Design the equipment floor in the cabin of an uncrewed survey boat. It carries about 100 kg, including two 39 kg batteries, through slamming.

Datum: the aft web's forward face and the centreline; distances run forward, starboard is plus. Side walls stand at ±540.2. Three 50 mm beams cross underneath at 80, 380 and 680. Another structure starts at 1,185.

Units are held from above by M6 screws, with no access below:
- batteries 268 and 812, ±370
- power box 205 and 595, ±110
- chargers 868 and 1,092, ±380
- inverter 980, ±177
- sonar interfaces 780, ±23 and ±207
- motion sensor 110, ±67
- main switch 120, +313 and +427
- pump fuses 120, -298 and -442
- stop receiver 210, -378 and -502
- earth point 1,135, 0

Damp, salty air. One a boat, twelve a year.

Nobody can hold a nut under this floor, so the plate itself takes the threads. That sets its thickness: 6.35 mm gives an M6 screw six turns, where 4.76 mm would give fewer than five.

It is one flat sheet of 5052-H32, 1,160 x 1,080.5 mm, which welds to the aluminium walls and beams. It fills the width, so both long edges can be welded to the side walls. Lengthways it stops 20 mm short of the aft web and 5 mm short of the structure forward.

A closed sheet could not be welded to the beams, because no torch reaches under it. So it has five slots of 15 x 60 mm along the middle of each beam, centred at 0, ±200 and ±400, which are welded from above and dressed flush before the units go on.

The slots and all 27 holes are laser-cut in the same set-up as the outline, and the holes are then tapped M6. Their spacing therefore comes from the cutting file and not from marking out in the cabin. Each battery straddles two of the beams. The front 475 mm has no beam below it and relies on the side welds, so apart from the batteries' front ends only the lighter units stand there.

CAD program (build123d, mm):

```python
"""Cabin sole. x runs aft, and the aft web's forward face is at x = 2680; y runs to starboard from the centreline, and z up.

The holes are drawn at their thread's 6 mm; for tapping they are cut at 5 mm.
"""

from build123d import *

SKIN = 4.76
STOUT = 6.35
INNER_Y = 545  # inside of each hull's flat inner wall
TUNNEL_Y = INNER_Y - SKIN
TUNNEL_Z = 862
CROSSBEAM = (50, 80, 4)
CABIN_SOLE_X, CABIN_SOLE_Z = (1500, 2660), TUNNEL_Z + SKIN + CROSSBEAM[1] + STOUT
SOLE_BEAMS = (2000, 2300, 2600)  # the crossbeams under the sole
BEAM_SLOT, BEAM_SLOT_Y = (60, 15), (-400, -200, 0, 200, 400)  # welded to the beams from above, and dressed flush
BLOWER_AT = (3960, 1190)
BILGE_X = (2360, 3400, 5560)
BILGE_Y = 637
UNITS = {"Service battery": (520, 270, 220, [(2140, s * 370, 0) for s in (-1, 1)]), "Inverter": (330, 220, 110, [(1700, 0, 90)]),
         "Charger": (200, 140, 70, [(1700, s * 380, 0) for s in (-1, 1)]), "Motion sensor": (110, 70, 80, [(2570, 0, 90)]), "Main switch": (90, 70, 75, [(2560, 370, 90)]),
         "Pump fuses": (120, 60, 35, [(2560, -370, 90)]), "Engine control": (240, 170, 100, [(5170, s * 1000, 0) for s in (-1, 1)]),
         "Sonar interface": (160, 110, 50, [(1900, s * 115, 90) for s in (-1, 1)]), "Stop receiver": (100, 60, 40, [(2470, -440, 90)]),
         "Starter battery": (260, 175, 200, [(5720, s * 800, 0) for s in (-1, 1)]), "Water separator": (100, 100, 230, [(2900, s * 900, 90) for s in (-1, 1)]),
         "Extinguisher": (300, 110, 120, [(2760, s * 900, 90) for s in (-1, 1)]),
         "Bilge pump": (76, 76, 140, [(x, s * BILGE_Y, 0) for s in (-1, 1) for x in BILGE_X]),
         "Blower": (124, 124, 130, [(BLOWER_AT[0], s * BLOWER_AT[1], 0) for s in (-1, 1)]),
         "Computer": (230, 190, 80, [(-105, 0, 90)]), "Radio": (160, 110, 50, [(125, 0, 90)]), "Network switch": (160, 110, 45, [(125, 0, 90)]),
         "Motor driver": (110, 80, 40, [(-110, y, 0) for y in (-165, -55, 55, 165)]), "Contactor": (70, 60, 70, [(120, -165, 0)]), "Fuse block": (120, 60, 35, [(110, 165, 0)])}
FOOT_OUT = 12
EARTH_AT = (1545, 0)
POWER_BOX_X = 2280
CUT = Mode.SUBTRACT
SIDES = (-1, 1)


def level(z):
    return Plane.XY.offset(z)


def outline(*corners, radius=0, mode=Mode.ADD):
    face = Face(Wire.make_polygon(corners))
    add(face.fillet_2d(radius, face.vertices()) if radius else face, mode=mode)


def panel(u, v, radius=0, mode=Mode.ADD):
    outline((u[0], v[0]), (u[1], v[0]), (u[1], v[1]), (u[0], v[1]), radius=radius, mode=mode)


def discs(d, *centres, mode=Mode.ADD):
    with Locations(*centres):
        Circle(d / 2, mode=mode)


def holes(d, *centres):
    discs(d, *centres, mode=CUT)


BOX_SCREWS = [(s * 195, t * 110) for s in SIDES for t in SIDES]
CABIN_UNITS = ("Service battery", "Inverter", "Charger", "Motion sensor", "Main switch", "Pump fuses", "Sonar interface", "Stop receiver")


def feet(name):
    length, _, _, spots = UNITS[name]
    return [Vector(x, y) + Vector(s * (length / 2 + FOOT_OUT), 0).rotate(Axis.Z, turn) for x, y, turn in spots for s in SIDES]


with BuildPart() as sole:
    with BuildSketch(level(CABIN_SOLE_Z)):
        panel(CABIN_SOLE_X, (-TUNNEL_Y, TUNNEL_Y))
        holes(6, *[v for name in CABIN_UNITS for v in feet(name)], *[(POWER_BOX_X + x, y) for x, y in BOX_SCREWS], EARTH_AT)
        with Locations(*[(x, y) for x in SOLE_BEAMS for y in BEAM_SLOT_Y]):
            SlotOverall(*BEAM_SLOT, rotation=90, mode=CUT)
    extrude(amount=-STOUT)

result = sole.part
```
